Three antennas with 6 mm stems stand at the tail of a quadcopter in this piece, spread apart and clear of the carbon decks, and must give way in a crash; their leads come from a bay ahead of it. It is pushed down two smooth 5.5 mm posts, 38 mm apart and 30 mm high from the lower deck, onto a soft receiver holder whose flat top is 6.4 mm above that deck and whose two prongs, 25 mm apart inside, slope down at 37 degrees from 14.5 mm behind the posts; a receiver pocket 20 mm wide slopes down between them from a crest 8.5 mm above the deck and 8.5 mm behind the posts. The upper deck then closes on it with two fingers, 2.5 mm thick, from 12.5 to 23.5 mm each side of the centre line and ending 5 mm behind the posts; one is needed for each of 600 aircraft a year.

TPU lets the antennas bend over and return. The piece is a hollow moulding, open below and to the front for the leads. Its walls are 2.6 to 3.4 mm thick at the parting and thin with the draft, to 2.0 mm at the sides of the foot and 1.7 mm at its tail; away from the sockets its roof is up to 4.5 mm thick.

Two sleeves start 15 mm above the deck. Their 5.2 mm bores grip the 5.5 mm posts. Recesses on top take the deck's fingers, with floors at 30.2 mm, so the closing deck squeezes the piece by 0.2 mm and it cannot creep up.

The three sockets lean back 35 degrees and fan out 35 degrees from one another. Each is bored 5.7 mm to a depth of 14 mm and grips a 6 mm stem; a web ties them together. The underside follows the slope of the prongs below, then drops between them to a foot 4.4 mm below the deck's upper face.

The mould has two halves, parted 20.5 mm above the deck, with 1 degree of draft each way. At the tail the parting climbs the flanks of the sockets and their web to the mouths, because their undersides overhang and a flat parting would lock them in. The slanted sockets are moulded solid and bored in a jig; the sleeve bores have no draft, so they grip evenly.

The part in build123d (millimetres):

```python
"""Antenna mount. Holds three antennas in a fan, and stands on the antenna holder. x runs aft and is 145 at the posts, y = 0 is the centre line, and z = 0 is the upper face of the lower deck."""

import math
from build123d import *

PLATE_T = 2.5  # the upper deck and its fingers
STANDOFF_L = 30
PLATE_CORNER_R = 1.25
LEAD_IN = 0.4  # on sleeves and sockets
TAIL_POST = (145, 19)
FINGER_END = 150
FINGER_INSIDE = 12.5
STANDOFF_D = 5.5
SLEEVE_D, SLEEVE_SQUEEZE = 9, 0.3  # a sleeve stretches over its standoff and grips it
SLEEVE_BORE = STANDOFF_D - SLEEVE_SQUEEZE
TAIL_WALL, EDGE_R = 2.6, 1
DRAFT = 1
HOLDER_H = 6.4
PRONG_ANGLE = 37
MOUNT_FRONT, MOUNT_BACK, MOUNT_SIDE = TAIL_POST[0] - SLEEVE_D / 2, 160, TAIL_POST[1] + SLEEVE_D / 2
MOUNT_TOP, MOUNT_CHAMFER, MOUNT_BROW_R, MOUNT_CORNER_R = 31.6, 0.8, 4, 2
FINGER_PLAY, FINGER_PINCH = 0.3, 0.2  # beside and under the top plate's fingers
RECESS_FLARE = 30  # leads the fingers in
SLEEVE_FOOT, SKIRT_FRONT = 15, 150.5
NECK = [(MOUNT_BACK, 16.5), (164.5, 15.5)]
TOWER_FRONT, TOWER_BACK = (166, 12), (178, 10.5)
TOWER_FOOT, TOWER_HEEL = -4.4, 171.5
TOWER_ROOF = [(TOWER_BACK[0], 20.5), (165, 25.5)]
PARTING_Z = TOWER_ROOF[0][1]  # the mount is drafted both ways from here
TOWER_ARCH_W, TOWER_ARCH_H = 15, 2.5
CEILING = [(TOWER_BACK[0], 15.5), (164, 21.5), (158, STANDOFF_L - TAIL_WALL)]  # of the hollow inside
SOCKET_D, SOCKET_L, SOCKET_DEPTH = 10.5, 12, 14
STEM_D, STEM_SQUEEZE = 6, 0.3  # a socket grips a 6 mm antenna stem along its whole bore, and stretches over a 6.35 SMA barrel
SOCKET_BORE = STEM_D - STEM_SQUEEZE
FAN_CENTRE, FAN_R, FAN_TILT, FAN_SPREAD = (165, 9), 23.5, 35, 35
FAN_WEB_T, FAN_WEB_SET_BACK = 7, 1
HANGING = (Align.CENTER, Align.CENTER, Align.MAX)


def pair(point):
    """Left and right."""
    return [(point[0], -point[1]), point]


def fore(points):
    """The same run of an outline on the nose side."""
    return [(-x, y) for x, y in reversed(points)]


def left(points):
    """The same run of an outline on the left side."""
    return [(x, -y) for x, y in reversed(points)]


def anticlockwise(points):
    area = sum(a[0] * b[1] - a[1] * b[0] for a, b in zip(points, points[1:] + points[:1]))
    return points if area > 0 else points[::-1]


def drafted(sketch, plane, amount, angle=DRAFT):
    """A sketch on that plane, extruded so far with walls that lean in by the angle."""
    neutral = plane if amount > 0 else -plane
    with BuildPart(mode=Mode.PRIVATE) as block:
        extrude(sketch, amount=abs(amount), dir=neutral.z_dir)
        draft(block.faces() - block.faces().filter_by(plane), neutral, angle)
    return block.part


PARTING = Plane.XY.offset(PARTING_Z)
FAN = Plane(Pos(FAN_CENTRE[0], 0, FAN_CENTRE[1]) * Rot(Y=FAN_TILT))
MOUTHS = [Plane(FAN.location * Rot(X=spread)).offset(FAN_R) for spread in (-FAN_SPREAD, 0, FAN_SPREAD)]


def mount_room():
    """The hollow for the antenna leads, open below and toward the bay ahead."""
    wall, between_sleeves = TAIL_WALL, TAIL_POST[1] - SLEEVE_D / 2
    plan = [
        (MOUNT_FRONT + wall, between_sleeves), (SKIRT_FRONT, between_sleeves), (SKIRT_FRONT, MOUNT_SIDE - wall), (MOUNT_BACK - wall, MOUNT_SIDE - wall),
        (MOUNT_BACK - wall, NECK[0][1] - wall), (NECK[1][0] - wall, NECK[1][1] - wall),
        (TOWER_FRONT[0] - wall, TOWER_FRONT[1] - wall), (TOWER_BACK[0] - wall, TOWER_BACK[1] - wall),
    ]
    with BuildPart(mode=Mode.PRIVATE) as room:
        with BuildSketch(PARTING, mode=Mode.PRIVATE) as waist:
            Polygon(*anticlockwise(plan + left(plan)), align=None)
            fillet(waist.vertices().filter_by(lambda v: not math.isclose(v.X, SKIRT_FRONT)), EDGE_R)
        add(drafted(waist.sketch, PARTING, MOUNT_TOP - PARTING_Z))
        add(drafted(waist.sketch, PARTING, TOWER_FOOT - PARTING_Z, -DRAFT))
        with BuildSketch(Plane.XZ):
            Polygon((MOUNT_FRONT, TOWER_FOOT), (TOWER_BACK[0], TOWER_FOOT), *CEILING, (MOUNT_FRONT, CEILING[-1][1]), align=None)
        extrude(amount=MOUNT_SIDE, both=True, mode=Mode.INTERSECT)
    return room.part


def mount_moulding():
    """The antenna mount before its sockets are bored."""
    plan = [(MOUNT_FRONT, MOUNT_SIDE), (MOUNT_BACK, MOUNT_SIDE), *NECK, TOWER_FRONT, TOWER_BACK]
    over_prong = (TOWER_FRONT[0], HOLDER_H - (TOWER_FRONT[0] - MOUNT_BACK) * math.tan(math.radians(PRONG_ANGLE)))
    skirt_foot = (SKIRT_FRONT + (SLEEVE_FOOT - HOLDER_H) * math.tan(math.radians(DRAFT)), HOLDER_H)
    side_view = [
        (MOUNT_FRONT, SLEEVE_FOOT), (SKIRT_FRONT, SLEEVE_FOOT), skirt_foot, (MOUNT_BACK, HOLDER_H), over_prong,
        (TOWER_HEEL, TOWER_FOOT), (TOWER_BACK[0], TOWER_FOOT), *TOWER_ROOF, (MOUNT_BACK, MOUNT_TOP), (MOUNT_FRONT, MOUNT_TOP),
    ]
    recess_w = MOUNT_SIDE - FINGER_INSIDE + FINGER_PLAY
    floor, lean = Plane.XY.offset(STANDOFF_L + FINGER_PINCH), math.tan(math.radians(DRAFT))
    with BuildPart() as mount:
        # Head, neck and tower
        with BuildSketch(PARTING, mode=Mode.PRIVATE) as waist:
            Polygon(*anticlockwise(plan + left(plan)), align=None)
            fillet(waist.vertices().group_by(Axis.X)[0], SLEEVE_D / 2)
            fillet(waist.vertices().filter_by(lambda v: v.X >= MOUNT_BACK), MOUNT_CORNER_R)
        add(drafted(waist.sketch, PARTING, MOUNT_TOP - PARTING_Z))
        chamfer(mount.edges().group_by(Axis.Z)[-1], MOUNT_CHAMFER)
        add(drafted(waist.sketch, PARTING, TOWER_FOOT - PARTING_Z))
        with BuildSketch(Plane.XZ) as side:
            Polygon(*side_view, align=None)
            fillet(side.vertices().group_by(Axis.Y)[-1].sort_by(Axis.X)[-1], MOUNT_BROW_R)
        extrude(amount=2 * MOUNT_SIDE, both=True, mode=Mode.INTERSECT)
        # Recesses for the top plate's fingers, which press on their floors
        with BuildSketch(floor, mode=Mode.PRIVATE) as recess, Locations((FINGER_END + FINGER_PLAY, 0)):
            RectangleRounded(2 * SLEEVE_D, 2 * recess_w, PLATE_CORNER_R, align=(Align.MAX, Align.CENTER))
        with Locations(*pair((0, MOUNT_SIDE))):
            add(drafted(recess.sketch, floor, PLATE_T, -RECESS_FLARE), mode=Mode.SUBTRACT)
        # Sockets, and the web that ties them together
        with Locations(*MOUTHS):
            Cone(SOCKET_D / 2 + SOCKET_L * lean, SOCKET_D / 2, SOCKET_L, align=HANGING)
        with BuildSketch(Plane(MOUTHS[0].origin, x_dir=FAN.x_dir, z_dir=MOUTHS[0].y_dir)):
            half = [(FAN_WEB_T / 2, FAN_WEB_SET_BACK), (FAN_WEB_T / 2 + SOCKET_L * lean, SOCKET_L)]
            Polygon(*half, *fore(half), align=None)
        revolve(axis=Axis(FAN.origin, FAN.x_dir), revolution_arc=2 * FAN_SPREAD)
        # Room for the leads, and their way out
        add(mount_room(), mode=Mode.SUBTRACT)
        with BuildSketch(Plane.YZ.offset(TOWER_BACK[0])), Locations((0, TOWER_FOOT)):
            Ellipse(TOWER_ARCH_W / 2, TOWER_ARCH_H)
        extrude(amount=-2 * TAIL_WALL, mode=Mode.SUBTRACT)
        # The sleeves grip, so their bores have no draft
        with Locations(Pos(Z=SLEEVE_FOOT) * Rot(X=180)), Locations(*pair(TAIL_POST)):
            CounterSinkHole(SLEEVE_BORE / 2, SLEEVE_BORE / 2 + LEAD_IN, counter_sink_angle=90)
    return mount.part


with BuildPart() as mount:
    add(mount_moulding())
    with Locations(*MOUTHS):
        CounterSinkHole(SOCKET_BORE / 2, SOCKET_BORE / 2 + LEAD_IN, depth=SOCKET_DEPTH, counter_sink_angle=90)

result = mount.part
```
